The stator core of a single-phase fan motor is a pack of equal steel sheets, 24 to a height of 12 mm. Design the sheet.

- Rotor outside it: ring magnet with four poles, bore 44 mm, turning anticlockwise seen from above. Keep at least 0.4 mm of air.
- The rotor must never come to rest on a dead point.
- Inside it: a tube of 11.95 mm, glued.
- Four coils, each 110 turns of 0.4 mm wire over insulation 1 mm thick, wound in place by a needle that needs a 2.5 mm opening.
- The insulators must fit the pack only the right way up.
- The magnet's field in the core reverses 333 times a second.
- Packs are handled loose before winding, so they must hold together.
- 4.8 million sheets a year.

Twenty-four sheets in 12 mm makes them 0.5 mm thick. I take electrical steel M400-50A, which keeps losses low, and a progressive die, which suits millions.

Four teeth match the four poles. Each is 6 mm wide, and the ring behind it is 3 mm, since a tooth's flux splits two ways there. The tooth faces aren't round about the axis: their radius grows from 21.3 to 21.6 mm anticlockwise, so the gap narrows from 0.7 to 0.4 mm and the magnet parks past the dead point.

Slots open through mouths of 2.6 mm for the needle. Their corners are rounded by 0.5 mm. A notch of 0.5 mm radius on one side of each tooth makes a turned-over pack refuse its insulators.

Four half-sheared pegs, 1.2 mm across and 0.25 mm high, press into the recesses of the next sheet with 0.02 mm of grip. The pack holds together without weld or rivet. If every sheet had pegs, though, each pack would leave the die locked to the next. So one sheet in 24, the one whose pegs would stand out of the pack, has four 1.2 mm holes right through in place of pegs and recesses. The die pierces them at every 24th stroke. The next sheet's pegs grip in these holes as they do in a recess, and fill half their depth, so nothing stands out of the pack. The program builds both sheets, which are otherwise equal.

CAD program (FreeCAD, mm):

```python
"""Lamination."""

from math import cos, radians, sin

import FreeCAD as App
import Part
from FreeCAD import Vector

MAGNET_BORE = 44
SHEET_T = 0.5
CORE_BORE = 12
TEETH, TOOTH_W, BACK_R, SHOE_X, SHOE_R, MOUTH, SLOT_FILLET = 4, 6, 9, 18.4, 20, 2.6, 0.5
GAP_MIN, GAP_MAX = 0.4, 0.7  # the gap narrows the way the rotor turns, so it parks 2 degrees past the dead point
LOCK_R, LOCK_D, LOCK_H, LOCK_GRIP = 7.7, 1.2, 0.25, 0.02  # half-sheared pegs, by which the die locks the sheets into a pack
NOTCH_Y = -5
NOTCH_R = 0.5


def polar(r, angle):
    return Vector(r * cos(radians(angle)), r * sin(radians(angle)), 0)


def turned(shape, angle):
    return shape.rotated(Vector(0, 0, 0), Vector(0, 0, 1), angle)


def slot():
    """One winding slot."""
    side = TOOTH_W / 2
    body = Part.makeBox(SHOE_X - side, SHOE_X - side, SHEET_T, Vector(side, side, 0))
    body = body.common(Part.makeCylinder(SHOE_R, SHEET_T))
    body = body.cut(Part.makeCylinder(BACK_R, SHEET_T))
    upright = [e for e in body.Edges if e.BoundBox.ZLength > SHEET_T / 2]
    return body.makeFillet(SLOT_FILLET, upright)


def mouth():
    return Part.makeBox(8, MOUTH, SHEET_T, Vector(SHOE_R + 1 - 8 / 2, -MOUTH / 2, 0))


def notch():
    return Part.makeCylinder(NOTCH_R, SHEET_T, Vector(SHOE_X, NOTCH_Y, 0))


def pole_faces():
    edges = []
    for k in range(TEETH):
        start, middle, end = [
            polar(MAGNET_BORE / 2 - GAP_MAX + (GAP_MAX - GAP_MIN) * s, (k + s - 0.5) * 360 / TEETH)
            for s in (0, 0.5, 1)
        ]
        edges.append(Part.Arc(start, middle, end).toShape())
        step = polar(MAGNET_BORE / 2 - GAP_MAX, (k + 0.5) * 360 / TEETH)
        edges.append(Part.LineSegment(end, step).toShape())
    return Part.Face(Part.Wire(edges))


def make_lamination():
    """A sheet with pegs."""
    sheet = pole_faces().extrude(Vector(0, 0, SHEET_T))
    sheet = sheet.cut(Part.makeCylinder(CORE_BORE / 2, SHEET_T))
    winding_slot, side_notch, slot_mouth = slot(), notch(), mouth()
    for k in range(TEETH):
        angle = k * 360 / TEETH
        sheet = sheet.cut(turned(winding_slot, angle))
        sheet = sheet.cut(turned(side_notch, angle))
        sheet = sheet.cut(turned(slot_mouth, angle + 180 / TEETH))

    locks = [polar(LOCK_R, k * 360 / TEETH) for k in range(TEETH)]
    pegs = [Part.makeCylinder((LOCK_D + LOCK_GRIP) / 2, SHEET_T + LOCK_H, p) for p in locks]
    sockets = [Part.makeCylinder(LOCK_D / 2, LOCK_H, p) for p in locks]
    return sheet.multiFuse(pegs).removeSplitter().cut(sockets).removeSplitter()


result = make_lamination()
Part.show(result)
```
